- Teal trim on the white, domed head of a pool robot. It also hides two screws that service staff must reach.
- Datum: the head's axis; x to the right, y toward the outlet. The screws lie at (-50, -10) and (-43, 31).
- Seat: a crescent-shaped recess, 0.9 mm deep, between x = -21 and -59 and y = -48 and 60. It follows the dome.
- The recess has two 3 mm round holes at (-36, -32) and (-31.5, 46).
- It also has two slots, 2.3 x 5.4 mm, whose inner edges are at (-43.5, -24) and (-52, 12). Behind each of those edges is a ledge, 7 to 8 mm below the recess.
- It must hold without glue, come off with a flat blade, and go back on.
- Sun and chlorinated water.
- 50,000 a year.

A separate moulding in UV-stabilised ABS gives the second colour and doubles as a screw cover. Plain ABS would fade and turn brittle in the sun, and its clips could then snap when the plate is prised up.

The plate is about 1.6 mm thick and stands 0.8 mm proud of the dome, so the teal reads as a raised shape. It has 0.15 mm of clearance all round in its recess.

Two tapered pegs, 2.7 mm at the tip and about 2.9 mm at the root, place it in the round holes. Two clips go through the slots and hook under the ledges. Their legs are about 1.1 mm thick and 7 mm long and bend 0.6 mm on the way in. That strains them by 1.5 × 1.1 × 0.6 / 7² = 2%, which ABS bears for occasional removal. The hooks have sloped upper faces, so they let go when the plate is prised up.

Two notches in the outer edge take the blade. They run straight through, and the underside lies only 0.06 mm above the recess floor, so with notches alone the blade would meet an upright wall. A rebate in the underside, 0.8 mm high and 9 mm wide, therefore runs 1.5 mm further in from each notch. A blade 0.5 mm thick, sloping in over the rim of the recess, reaches about 1 mm under the plate, and the lip above it is still 0.8 mm thick. A side core forms each hook, and the mould parts along the dome.

The model, in FreeCAD:

```python
"""Left crescent, in UV-stabilised ABS. Z = 0 is the floor on which the robot stands."""

import math
import FreeCAD as App
import Part
from FreeCAD import Vector

HEAD_R = 61
HEAD_ROOF = ((-66, 160.5), (-40, 163), (-12, 163.6), (16, 163), (44, 164.6), (72, 166.4))  # y, z along the middle
CRESCENT_PEGS, CRESCENT_CLIPS, CLIP_Z = ((36, -32), (31.5, 46)), ((43.5, -24), (52, 12)), 153


def oblong(x0, x1, y0, y1, z):
    return Part.makePolygon([Vector(x0, y0, z), Vector(x1, y0, z), Vector(x1, y1, z), Vector(x0, y1, z), Vector(x0, y0, z)])


def grown(corners, grow):
    """The corners of the outline that lies `grow` further out."""
    points, out = [Vector(x, y, 0) for x, y, _ in corners], []
    for k, (_, _, radius) in enumerate(corners):
        come = (points[k] - points[k - 1]).normalize()
        go = (points[(k + 1) % len(points)] - points[k]).normalize()
        at = points[k] + (come + go).cross(Vector(0, 0, 1)) * (grow / (1 + come.dot(go)))
        out.append((at.x, at.y, max(radius + grow * math.copysign(1, come.cross(go).z), 0.3)))
    return out


def sketch(corners, grow, z):
    """A face of lines and tangent arcs."""
    corners = grown(corners, grow)
    points, ends, edges = [Vector(x, y, z) for x, y, _ in corners], [], []
    for k, (_, _, radius) in enumerate(corners):
        back = (points[k - 1] - points[k]).normalize()
        on_to = (points[(k + 1) % len(points)] - points[k]).normalize()
        half = math.acos(back.dot(on_to)) / 2
        reach, bow = radius / math.tan(half), radius / math.sin(half) - radius
        ends.append((points[k] + back * reach, points[k] + (back + on_to).normalize() * bow, points[k] + on_to * reach))
    for k, arc in enumerate(ends):
        if (arc[0] - ends[k - 1][2]).Length > 1e-6:
            edges.append(Part.LineSegment(ends[k - 1][2], arc[0]).toShape())
        edges.append(Part.Arc(*arc).toShape())
    return Part.Face(Part.Wire(edges))


def crowned(rows, half, sag, drop):
    """A block under a roof that runs through rows of (y, z) and falls by `sag` to both sides."""
    sections = []
    for y, z in rows:
        left, right = Vector(-half, y, z - sag - drop), Vector(half, y, z - sag - drop)
        arch = Part.Arc(left, Vector(0, y, z - drop), right).toShape()
        sides = Part.makePolygon([right, Vector(half, y, 0), Vector(-half, y, 0), left])
        sections.append(Part.Wire([arch] + sides.Edges))
    return Part.makeLoft(sections, True, False, False, 8)


def head_roof(drop):
    return crowned(HEAD_ROOF, 70, 4.4, drop)


CRESCENT = [(22, -48.5, 1.5), (59, -32.5, 48), (59, 22.5, 52), (25.5, 60.5, 1), (24.5, 42, 26), (42.5, 17, 38), (42.5, -25, 34),
            (21, -39.5, 1.5)]
CRESCENT_SINK, CLIP_FOOT, PRISE_NOTCHES = 0.9, CLIP_Z - 2.2, (-12, 18)
PRISE_H = 0.8  # height of the rebate behind each notch


def prise_block(depth, half, angle):
    """An upright block at the rim of the head, turned to the angle of a notch."""
    block = Part.makeBox(depth + 2, 2 * half, 20, Vector(HEAD_R - depth, -half, 150))
    return block.rotated(Vector(0, 0, 0), Vector(0, 0, 1), angle)


def clip(x, y):
    """A clip that hooks under the face at x, with its ramps toward the middle."""
    profile = [(-0.1, CLIP_Z + 0.05), (0.6, CLIP_Z - 0.35), (0.6, CLIP_Z - 0.6), (-0.4, CLIP_FOOT), (-1.15, CLIP_FOOT),
               (-1.4, 165),
               (-0.25, 165)]
    points = [Vector(x - inward, y - 3, z) for inward, z in profile]
    hook = Part.Face(Part.makePolygon(points + points[:1])).extrude(Vector(0, 6, 0))
    sections = [oblong(x - 3 - grow, x + 3 + grow, y - 2.1 - grow, y + 2.1 + grow, z) for z, grow in ((150, 0), (165, 0.15))]
    return hook.common(Part.makeLoft(sections, True, True))


def make_right_crescent():
    crescent = sketch(CRESCENT, -0.15, 150).extrude(Vector(0, 0, 20))
    for angle in PRISE_NOTCHES:  # notches for a blade
        crescent = crescent.cut(prise_block(3.6, 4, angle))
    crescent = crescent.common(head_roof(-0.8))

    below = head_roof(CRESCENT_SINK - 0.06)
    for angle in PRISE_NOTCHES:  # rebates that let the blade in under the plate
        below = below.fuse(head_roof(CRESCENT_SINK - 0.06 - PRISE_H).common(prise_block(5.1, 4.5, angle)))
    for x, y in CRESCENT_PEGS:
        below = below.cut(Part.makeCone(2.7 / 2, 3.05 / 2, 170 - CLIP_FOOT, Vector(x, y, CLIP_FOOT)))
    for x, y in CRESCENT_CLIPS:  # clips, 0.5 deep, whose ramps let go when the crescent is prised up
        below = below.cut(clip(x, y))
    return crescent.cut(below)


result = make_right_crescent().mirror(Vector(0, 0, 0), Vector(1, 0, 0))
Part.show(result)
```
